Needed: 300 a year of the bottom member of a cabinet door's frame. It joins two upright steel tubes, each 32 mm deep from front to back, whose facing sides are 573 mm apart; take the right-hand one's facing side and the tubes' front as datum. A plastic skin is carried on the member's front by a tape 9 mm wide. Between the skin's lower edge and a window pane there are 16 mm of height; the uprights end 6 mm above that edge. Users open the door by hooking their fingers up from below, centred 54 mm from the right-hand tube, and may pull there with 50 N. Indoors, wiped with mild cleaners.

This member must tie the frame, carry tape and serve as the handle. A box tube of mild steel does all three: it is folded from sheet, 573 mm long, welded between the uprights and painted with them.

The section is 32 mm deep, flush with the uprights front and back, and 15 mm high, which fits the 16 mm available and gives the 9 mm tape a flat face. The wall is 2 mm. Set midway in the 16 mm, the tube meets the uprights over the upper 9.5 mm of its ends, and is welded there.

32 × 15 mm is not a common stock size of tube. So the lower, front and rear walls are folded as a channel from 2 mm sheet, at an inside radius of 1 mm, and a 2 mm strip is stitch-welded between the sides as the upper wall and ground flush. This leaves the two upper corners square, where the model rounds them to 3 mm; nothing here needs that round, so their edges are only broken before painting. The slot is cut after folding, as it runs within 1 mm of a bend, and its edges are rounded before the strip closes the tube, while the inner ones can still be reached.

For the fingers, a slot of 80 × 18 mm with 6 mm corners is cut in the lower wall only, its middle 13 mm behind the front. The other three walls stay whole. Sharp edges could cut the bare fingers that pull here with 50 N, so the slot's edges are rounded to 0.5 mm, inside and out. Of the 1 mm between the slot and the front bend, the rounding leaves 0.5 mm flat; with the slot 0.5 mm further forward it would leave none. With 50 N at the slot, the bending moment is 50 × 54 × 519 / 573 = 2.4 N m. Without the lower wall that makes about 2.7 MPa, so the slot costs no useful strength.

The model, in CadQuery:

```python
"""Door rail. x runs to the right, y to the rear and z up from the rail's middle. The right-hand upright's facing side is at x = 724, the tubes' front at y = 6."""

import cadquery as cq

T = 2
DOOR_D = 38
WALL = 3
STILE_W = 20
RAIL_H = 15
DOOR_STILES = (141, 734)
TAPE_T = 3
TUBE_FRONT = WALL + TAPE_T
GRIP_SIZE, GRIP_Y, GRIP_XS = (80, 18), 19, (670, 825)  # the finger slot's size and middle; this rail uses the first x only
GRIP_EDGE_R = 0.5  # bare fingers pull at the slot's edges

x0, x1 = DOOR_STILES[0] + STILE_W / 2, DOOR_STILES[1] - STILE_W / 2
length, depth = x1 - x0, DOOR_D - TUBE_FRONT
middle = ((x0 + x1) / 2, (TUBE_FRONT + DOOR_D) / 2, 0)
grip_x = GRIP_XS[0]

bore = (
    cq.Workplane("XY", origin=middle)
    .box(length, depth - 2 * T, RAIL_H - 2 * T)
    .edges("|X")
    .fillet(0.5 * T)
)
grip = (
    cq.Workplane("XY", origin=(grip_x, GRIP_Y, -RAIL_H))
    .rect(*GRIP_SIZE)
    .extrude(RAIL_H)
    .edges("|Z")
    .fillet(6)
)
rail = (
    cq.Workplane("XY", origin=middle)
    .box(length, depth, RAIL_H)
    .edges("|X")
    .fillet(1.5 * T)
    .cut(bore)
    .cut(grip)
)

# the slot's edges, inside and out
grip_edges = cq.selectors.BoxSelector(
    (grip_x - GRIP_SIZE[0] / 2 - 0.5, GRIP_Y - GRIP_SIZE[1] / 2 - 0.5, -RAIL_H),
    (grip_x + GRIP_SIZE[0] / 2 + 0.5, GRIP_Y + GRIP_SIZE[1] / 2 + 0.5, 0),
    boundingbox=True,
)
result = rail.edges("not |Z").edges(grip_edges).fillet(GRIP_EDGE_R)
```
